At the fixed lower pivots of a scissor lift, each arm turns through 38 degrees on a hardened steel pin that stands still. The pin measures 29.96 mm; the arm's eye is bored 36 mm and is 44 mm long. Design the plain bearing that is fitted into the eye from each end. A pivot carries up to 22.5 kN, shared by its two bearings, at about 2 degrees a second. The eye sits in a fork with 5.5 mm free on each side. The bearing must also take side thrust there, and leave at least 3 mm for steel shim rings of 42 mm outside diameter. Grease comes from a 3 mm hole in the pin at the middle of the eye. Each cart has four, which makes 120 a year.

Slow swinging under a high load, with grease at hand, suits phosphor bronze on a hardened pin. Each bush is 21 mm long, so the pair sees 22,500 / (2 x 30 x 21) = 18 MPa. In a 44 mm eye that leaves a 2 mm ring between them, just where the pin's outlet opens. The grease fills the ring and spreads into both bearings, so they need no grooves.

The outside is turned to 36.06 mm for a press fit. Pressing closes the bore, so it is made 30.12 mm and leaves the pin about 0.1 mm of play.

A flange of 48 x 2 mm takes the side thrust. It covers the whole face of the shim and leaves 3.5 mm of the gap. Its 1 mm outer chamfer guides the eye into the fork. Bush and flange are turned from hollow bar, with bore and seat in one chucking so that they run true to each other.

The model, in OpenSCAD:

```openscad
// Long bush.

$fn = 96;

BUSH_OD = 36;
BUSH_PRESS = 0.06;
BUSH_L = 9;
BUSH_FLANGE = [48, 2];  // the gap between an eye's two bushes spreads the grease
PIN_D = 30;
BOSS_T = 12;
LONG_BUSH_L = BUSH_L + BOSS_T;  // a lower pivot's 22.5 kN press its two bushes with 18 MPa
BUSH_BORE = PIN_D + 0.12;  // it closes by its interference, and leaves the pin 0.1 of play

// A piece turned about z from its half section [radius, z].
module turned(profile) {
    rotate_extrude()
        polygon(profile);
}

long = LONG_BUSH_L;

r = BUSH_BORE / 2;
outer = (BUSH_OD + BUSH_PRESS) / 2;
flange = BUSH_FLANGE[0];
thick = BUSH_FLANGE[1];

turned([
    [r + 0.5, -thick],
    [flange / 2 - 1, -thick],
    [flange / 2, 1 - thick],
    [flange / 2, 0],
    [outer, 0],
    [outer, long - 0.5],
    [outer - 0.5, long],
    [r + 0.5, long],
    [r, long - 0.5],
    [r, 0.5 - thick]
]);
```
